This plate closes the far end of a linear axis and holds its belt idler. Heights are from the mounting face, widths from the centreline.

It bolts to an extruded base, 220 wide with walls 72 high: M5 ports at ±78, height 6.5, and M4 ports at ±105, heights 29 and 63. An arched cover overhangs the base's end by 12 mm, but only with its roof, above height 115; its sides stop 0.6 mm short of the plate. Inside, the cover is 125.5 high at the middle and ±94.5 wide, and it has M4 ports at ±90, height 108.

Two bearing cheeks, 14 thick and 68 apart, stand against the inner face from height 37 to 91. Each has M5 threads at heights 44 and 84. The idler axis is at height 64, 31 mm inboard. The belt pulls 2.1 kN at rest and about 3 kN in a hard stop; a shock absorber can push one cheek outward with 1.4 kN. The cheeks may splay by 10 minutes of arc at most. We build 20 a year.

Stiffness around the cheeks comes first. I mill the plate from 6061-T6, 12 mm thick, and leave that full thickness between and above them. The four M5 cheek screws share the 3 kN, 750 N each. I estimate a splay of 4 to 7 minutes of arc, still to be measured under belt tension.

Away from that zone, pockets 7 mm deep lighten the inside: one on each side beyond the cheeks and one below them. They leave a 5 mm web.

The top follows the cover's arch 0.2 mm inside it, so the roof slides over. From height 115 down, the plate's sides slope out and reach the base's 220 mm at height 74. All screw heads sit in counterbores cut from the outside; the pockets come from the inside, so two set-ups make the part.

The part in CadQuery (millimetres):

```python
"""Idler end plate. It has its full thickness between and above the cheeks, so that they keep the idler's bearings in line under the belt's pull."""

import math
import cadquery as cq

CLEARANCE = {3: 3.4, 4: 4.5, 5: 5.5, 6: 6.6, 8: 9}
COUNTERBORE = {3: 6.2, 4: 7.8, 5: 9.5, 6: 11}
SINK = {3: 3.5, 4: 4.5, 5: 5.5, 6: 6.5}
BODY_W = 220
END_T = 12
RAIL_Y = 78
FOOT_PORTS = [(s * RAIL_Y, 6.5) for s in (1, -1)]
WALL_PORTS = [(s * 105, z) for s in (1, -1) for z in (29, 63)]
COVER_W = 194
COVER_TOP = 128
COVER_EAVE = 115
COVER_T = 2.5
COVER_R = 5
COVER_PORTS = [(s * 90, 108) for s in (1, -1)]
SHOULDER_H = 74
DRIVE_Z = 64
IDLER_CHEEK_H = 54
IDLER_GAP = 68
IDLER_CHEEK_T = 14
IDLER_SCREWS = (-20, 20)
RELIEF = 7  # depth of the pockets that lighten the plate

OUTSIDE = cq.Plane(origin=(0, 0, 0), xDir=(0, -1, 0), normal=(-1, 0, 0))


def both(half):
    return (-half, half)


def clear(body, points, m):
    """Sunk screw holes into the plate's outside."""
    return (
        body.copyWorkplane(cq.Workplane(OUTSIDE))
        .pushPoints(points)
        .cboreHole(CLEARANCE[m], COUNTERBORE[m], SINK[m])
    )


def pocket(x, y, radius):
    """A pocket in the plate's inside, from and to in x and y."""
    return (
        cq.Workplane("YZ")
        .workplane(offset=END_T - RELIEF)
        .center(sum(x) / 2, sum(y) / 2)
        .rect(x[1] - x[0], y[1] - y[0])
        .extrude(RELIEF)
        .edges("|X")
        .fillet(radius)
    )


def crown(inset, bottom):
    """The cover's outside, or the parallel to it that lies inset further in."""
    hip = (COVER_W / 2 - COVER_R, COVER_EAVE)
    rise = COVER_TOP - COVER_R - COVER_EAVE
    radius = (hip[0] ** 2 + rise ** 2) / (2 * rise)
    lean, r = math.asin(hip[0] / radius), COVER_R - inset
    knee = (hip[0] + r * math.sin(lean), hip[1] + r * math.cos(lean))
    middle = (lean + math.pi / 2) / 2
    bend = (hip[0] + r * math.sin(middle), hip[1] + r * math.cos(middle))
    return (
        cq.Workplane("YZ")
        .moveTo(-knee[0], knee[1])
        .threePointArc((0, COVER_TOP - inset), knee)
        .threePointArc(bend, (hip[0] + r, hip[1]))
        .polyline(
            [*bottom, *[(-y, z) for y, z in bottom[::-1]], (-hip[0] - r, hip[1])],
            includeCurrent=True,
        )
        .threePointArc((-bend[0], bend[1]), (-knee[0], knee[1]))
        .close()
    )


def end_plate():
    bottom = [(BODY_W / 2, SHOULDER_H), (BODY_W / 2, 2), (BODY_W / 2 - 2, 0)]
    body = crown(COVER_T + 0.2, bottom).extrude(END_T)
    body = clear(body, FOOT_PORTS, 5)
    body = clear(body, WALL_PORTS + COVER_PORTS, 4)
    # pockets inside
    return body.cut(pocket((51, 96), (18, 98), 9)).cut(pocket((-96, -51), (18, 98), 9))


IDLER_TIES = [(y, DRIVE_Z + z) for y in both((IDLER_GAP + IDLER_CHEEK_T) / 2) for z in IDLER_SCREWS]

part = end_plate().cut(pocket(both(IDLER_GAP / 2 - 3), (10, DRIVE_Z - IDLER_CHEEK_H / 2), 9))

result = clear(part, IDLER_TIES, 5)
```
